Small driving gear, third of four stages in a micro servo. Heights start at the top of the bronze bush that it stands on.
- Runs freely on a Ø1.38 steel spindle. The output gear's underside is 3.7 mm up and turns at another speed. The spindle meets it in a fillet of 0.2 mm radius.
- Carries a brass wheel: hole Ø2.0, 0.6 thick, upper face at 1.7.
- Drives a 32-tooth wheel at 6.0 centres: module 0.3, 20 degrees, shifted inward by 0.55 module, from 2.05 to 3.35, and able to rise 0.25.
- Another wheel, of 4.79 radius about that same axis 6.0 away, sweeps past from 0.15 to 0.75 and may rise 0.25.
- Stall torque 22 mN m.
- The shop can't grind a bore this small.
- Yearly need: 300,000.

A wheel sweeps past 1.21 mm from this axis, so the lower part can't carry teeth. It is a plain stem, 2.03 mm across and 1.7 mm long, which also takes the brass wheel with 0.03 mm of press.

Above the shoulder come eight teeth, 1.9 mm long. They end at 3.6 mm, which covers the driven wheel even when it has risen, and leaves a gap of 0.1 mm under the output gear. The end play is 0.08 mm, as the bore's edge meets the spindle's fillet first.

Eight teeth would be undercut, so they are shifted outward by 0.55 module. At full height they would then run to a point; the blank is turned to 3.24 mm to leave a small land.

The bore is 1.4 mm, with 0.29 mm of metal under the teeth. They carry 22 / 1.2 = 18 N, so I use 42CrMo4. It is cut from tempered bar, because a bore distorted by later hardening couldn't be ground. The upper end is countersunk to 1.64 mm, to find the spindle and to clear its fillet, which is already 1.43 mm across at 3.6 mm.

The part in build123d (millimetres):

```python
"""Second pinion. z = 0 is the shoulder, 1.7 above the top of the bronze bush.

The heights in the constants are from the base of the case, where the bush's top is at 14.7.
"""

from math import acos, cos, degrees, radians, sin, tan
from typing import NamedTuple
from build123d import *

UPPER_SEAM = 14.7
GAP = 0.15
BACKLASH, FAST_BACKLASH = 0.015, 0.035  # off each gear's teeth; more off wheels 1 to 3, whose play hardly reaches the horn


class Gear(NamedTuple):
    module: float
    teeth: int
    shift: float
    foot: float  # height of the teeth's lower end in the case
    face: float
    pressure_angle: float = 20
    stub_d: float = 0  # outside diameter, where the teeth are cut short
    backlash: float = BACKLASH

    pitch_r = property(lambda g: g.module * g.teeth / 2)
    tip_r = property(lambda g: g.stub_d / 2 or g.pitch_r + g.module * (g.shift + 1))
    root_r = property(lambda g: g.pitch_r + g.module * (g.shift - 1.25))
    top = property(lambda g: g.foot + g.face)


MODULE = 0.3  # the shop's finest hob; the first three stages would be module 0.2
WHEEL_GAP = 0.35  # between wheels that overlap: more than the lower one can rise
WHEEL_1 = Gear(MODULE, 31, -0.55, UPPER_SEAM + GAP, 0.6, backlash=FAST_BACKLASH)
WHEEL_2 = Gear(MODULE, 32, -0.55, WHEEL_1.top + WHEEL_GAP, 0.6, backlash=FAST_BACKLASH)
PINION_2 = Gear(MODULE, 8, 0.55, WHEEL_2.top, 1.9, stub_d=3.24)
BORE_CHAMFER = 0.12
SPINDLE_BORE = 1.4
SEAT_D = 2
PRESS = 0.03
EDGE = 0.1
SEAT_FOOT_2 = UPPER_SEAM
HANGING = (Align.CENTER, Align.CENTER, Align.MAX)


def polar(r, angle):
    return r * cos(radians(angle)), r * sin(radians(angle))


def gear_outline(gear):
    """Involute teeth, the first one on +x."""
    pressure = radians(gear.pressure_angle)
    base_r = gear.pitch_r * cos(pressure)
    thickness = gear.module * (radians(90) + 2 * gear.shift * tan(pressure)) - gear.backlash

    def flank_point(r, side):
        roll = acos(min(base_r / r, 1))
        return polar(r, side * degrees(thickness / (2 * gear.pitch_r) + tan(pressure) - pressure - tan(roll) + roll))

    start = max(base_r, gear.root_r)
    radii = [start, (start + gear.tip_r) / 2, gear.tip_r]
    with BuildSketch() as tooth:
        with BuildLine():
            right = Spline(*[flank_point(r, -1) for r in radii])
            left = Spline(*[flank_point(r, 1) for r in radii])
            ThreePointArc(right @ 1, (gear.tip_r, 0), left @ 1)
            Polyline(left @ 0, (left @ 0) * 0.8, (right @ 0) * 0.8, right @ 0)
        make_face()
    with BuildSketch() as outline:
        Circle(gear.root_r)
        with PolarLocations(0, gear.teeth):
            add(tooth.sketch)
    return outline.sketch


gear = PINION_2
seat_foot = SEAT_FOOT_2
bore = SPINDLE_BORE

with BuildPart() as stub:
    extrude(gear_outline(gear), gear.face)
    Cylinder((SEAT_D + PRESS) / 2, gear.foot - seat_foot, align=HANGING)
    chamfer(stub.edges().group_by(Axis.Z)[0], EDGE / 2)
    with Locations((0, 0, gear.face)):
        CounterSinkHole(bore / 2, bore / 2 + BORE_CHAMFER, gear.top - seat_foot, 90)

result = stub.part
```
